- Lid of a small quadcopter's body. It carries the battery and canopy and holds two cross tubes down. 200 a year.
- Datum: body centre, nose at -y.
- Body rim below: 206 mm long, 56 mm wide amidships, 78 mm from y = -60 to -31. M3 threads at (±19.5, ±99), (±31, -80), (±35.3, -46), (±23.5, 24), (±23.5, 80).
- Tubes 10 mm wide, flush with the rim, at y = ±90.
- Battery: 260 g, 32 mm wide, from y = -27 to 78, pulling up to 8 N. Its strap, 20 x 1.2 mm, goes round it at y = 42.
- Canopy: 2.2 mm screws from below at (±12, -77), (±19.5, -77), (±19.5, -24). A bulkhead foot, 20 x 3 mm, stands at y = -31.5.
- Two radio leads go down at (±32, -36), with plugs up to 8.75 x 4.15 mm. A 1.1 mm coaxial lead to an aerial goes down at (9, -50).
- A button under (-16, 5.5) is pressed with a pin.
- Radio aerials are close by.

The lid must be stiff, flat and transparent to radio, so it is routed from 2 mm phenolic laminate. Polycarbonate of that thickness would bend more.

The outline follows the body's rim. Twelve 3.4 mm holes take its screws. Those at y = ±80 and ±99 straddle the tubes, so the plate presses on each tube from both sides.

The strap passes through two slots, 24 x 3 mm, centred at x = ±17, close against the battery's sides. A slot 3.4 mm wide locates the bulkhead's foot, so a battery sliding forward pushes on the plate's edge and not only on small screws. Canopy screws get 2.4 mm holes.

The rear pair of windows lets the radio plugs through; a second pair lies ahead of it. Three vents, 24 x 4 mm, open the body under the canopy; the one at x = 9 also passes the coaxial lead. A 3 mm hole reaches the button. The windows' inside corners have at least 1.5 mm radius, for a 3 mm cutter.

CAD program (CadQuery, mm):

```python
"""Deck."""

import cadquery as cq

SIDES = (1, -1)
M2_CLEAR, M3_CLEAR = 2.4, 3.4
INSIDE_R = 1.5  # least inside corner of a routed plate
PLATE = 2
HULL_W = 56
HULL_L = 206
NOSE_Y, TAIL_Y = -HULL_L / 2, HULL_L / 2
DECK_EDGE = ((20, NOSE_Y, 20), (36, -100, 5), (36, -78, 30), (39, -60, 30), (39, -31, 6), (HULL_W / 2, -6, 10),
             (HULL_W / 2, 68, 10), (31, 76, 10), (31, TAIL_Y, 5))
FRONT_WINDOW = ((28, -53, INSIDE_R), (28, -74, INSIDE_R), (31.5, -74, INSIDE_R), (36, -58, 3), (36, -53, INSIDE_R))
REAR_WINDOW = ((28, -40, INSIDE_R), (35.5, -40, INSIDE_R), (35.5, -31, 3), (28, -14, INSIDE_R))
BOSS_X = 23.5
REAR_BOSS_Y = 24
END_SCREW_X, END_SCREW_Y, SADDLE_SCREW_Y = 19.5, 99, 80
DECK_SCREWS = [(s * x, y) for x, y in ((END_SCREW_X, -END_SCREW_Y), (31, -SADDLE_SCREW_Y), (35.3, -46), (BOSS_X, REAR_BOSS_Y),
                                       (BOSS_X, SADDLE_SCREW_Y), (END_SCREW_X, END_SCREW_Y)) for s in SIDES]
VENT_Y, VENT_L, VENT_W, VENT_PITCH = -52, 24, 4, 9
BOOT_AT, BOOT_HOLE = (-16, 5.5), 3  # over the flight controller's boot button
CHEEK_GAP = 33
CHEEK_T = 6
CHEEK_X = (CHEEK_GAP + CHEEK_T) / 2
CHEEK_SCREW_Y = (-77, -24)
CHEEK_SCREWS = [(s * CHEEK_X, y) for s in SIDES for y in CHEEK_SCREW_Y]
BATTERY_FRONT = -27
BUMPER_T = 3
BULKHEAD_T = 3
BULKHEAD_FOOT = 20
BULKHEAD_Y = BATTERY_FRONT - BUMPER_T
TENON_PLAY = 0.4
HOUSING_SCREWS = [(s * 12, CHEEK_SCREW_Y[0]) for s in SIDES]
BATTERY_W = 32
STRAP_Y, STRAP_W, STRAP_T = 42, 20, 1.2
STRAP_SLOT = (STRAP_W + 4, 3)


def rounded(corners):
    """A plate of a polygon given as x, y and corner radius."""
    plate = cq.Workplane("XY").polyline([corner[:2] for corner in corners]).close().extrude(PLATE)
    for x, y, radius in corners:
        if radius:
            plate = plate.edges(cq.selectors.NearestToPointSelector((x, y, PLATE / 2))).fillet(radius)
    return plate


def mirrored(corners):
    return tuple((-x, y, radius) for x, y, radius in reversed(corners))


deck = rounded(DECK_EDGE + mirrored(DECK_EDGE))
for window in (FRONT_WINDOW, REAR_WINDOW):
    deck = deck.cut(rounded(window)).cut(rounded(mirrored(window)))

deck = (
    deck
    .pushPoints([(s * (BATTERY_W + STRAP_T + 0.8) / 2, STRAP_Y) for s in SIDES])
    .slot2D(*STRAP_SLOT, angle=90)
    .cutBlind(PLATE)
    .pushPoints([(i * VENT_PITCH, VENT_Y) for i in (-1, 0, 1)])
    .slot2D(VENT_L, VENT_W, angle=90)
    .cutBlind(PLATE)
    .pushPoints([(0, BULKHEAD_Y - BULKHEAD_T / 2)])
    .slot2D(BULKHEAD_FOOT + BULKHEAD_T + TENON_PLAY, BULKHEAD_T + TENON_PLAY)  # for the bulkhead's foot
    .cutBlind(PLATE)
)

deck = (
    deck.faces(">Z").workplane(origin=(0, 0, 0))
    .pushPoints(DECK_SCREWS)
    .hole(M3_CLEAR)
    .pushPoints(HOUSING_SCREWS + CHEEK_SCREWS)
    .hole(M2_CLEAR)
    .pushPoints([BOOT_AT])
    .hole(BOOT_HOLE)
)

result = deck
```
